A servo swings the thumb of a prosthetic hand through this coupling piece. The servo's axis is the datum, and the thumb's parallel axis lies 28.0 mm away. The servo's pin circles at 4.5 mm radius and the thumb's at 7.6 mm. Half a turn of the servo must take the thumb from one dead centre to the other. Both pins carry bronze sleeves 2.95 mm in diameter and 1.4 mm high, capped by screw heads.

At one dead centre the piece passes a round post of 4.1 mm radius on the thumb's axis. The slot there is 1.6 mm high. A clamp on the thumb slips at 0.9 N m, which limits the force in a knock. The place is dry, and 50 are needed a year.

Half a turn between dead centres fixes the length: √(28.0² − 7.6² + 4.5²) = 27.3 mm between eyes. The line of force then passes the thumb's axis at √(7.6² − 4.5²) = 6.12 mm, so a knock loads the rod with 0.9 N m / 6.12 mm = 147 N.

That line also decides the outline. Eyes of 2.4 mm radius leave 0.9 mm round each 3 mm hole, but a bar of that width would hit the post: 6.12 − 2.4 is less than 4.1. The bar is therefore waisted to 3 mm, which clears the post by 0.5 mm.

The rod is laser-cut from 1.21 mm stainless 304, so it turns freely under the screw heads on the 1.4 mm sleeves. The eyes are weakest: 147 N over 2 × 0.9 × 1.21 mm² is 67 MPa. Both are reamed in one jig, because their spacing sets the dead centres.

The part in CadQuery (millimetres):

```python
"""Servo rod: origin at the underside, in the middle of the eye on the servo's pin, x toward the thumb's pin."""

import math
import cadquery as cq

THUMB_AXIS = (-4, 19.5)
HORN_R = 4.5
CRANK = 7.6
SLEEVE_D = 3
ROD_T, ROD_EYE, ROD_HALF = 1.21, 2.4, 1.5
SERVO_AXIS = (-4.3, -8.5)


def belt(*circles):
    """An outline wrapped round circles (u, v, radius), counter-clockwise; a negative radius is a hollow."""
    spans = []
    for (u, v, r), (p, q, s) in zip(circles, circles[1:] + circles[:1]):
        a = math.atan2(q - v, p - u) - math.acos((r - s) / math.hypot(p - u, q - v))
        spans.append(((u + r * math.cos(a), v + r * math.sin(a)), (p + s * math.cos(a), q + s * math.sin(a))))
    outline = cq.Workplane("XY").moveTo(*spans[0][0])
    for (_, b), (c, _) in zip(spans, spans[1:] + spans[:1]):
        outline = outline.lineTo(*b).tangentArcPoint(c, relative=False)
    return outline.close()


CRANK_OFFSET = math.sqrt(CRANK ** 2 - HORN_R ** 2)
ROD = math.sqrt(math.dist(SERVO_AXIS, THUMB_AXIS) ** 2 - CRANK_OFFSET ** 2)

side, waist = ROD_HALF + 4, 4.2
link = (
    belt((0, 0, ROD_EYE), (waist, -side, -4), (ROD - waist, -side, -4), (ROD, 0, ROD_EYE), (ROD - waist, side, -4), (waist, side, -4))
    .extrude(ROD_T)
)
pins = cq.Workplane("XY").pushPoints([(0, 0), (ROD, 0)]).circle(SLEEVE_D / 2).extrude(ROD_T)

result = link.cut(pins)
```
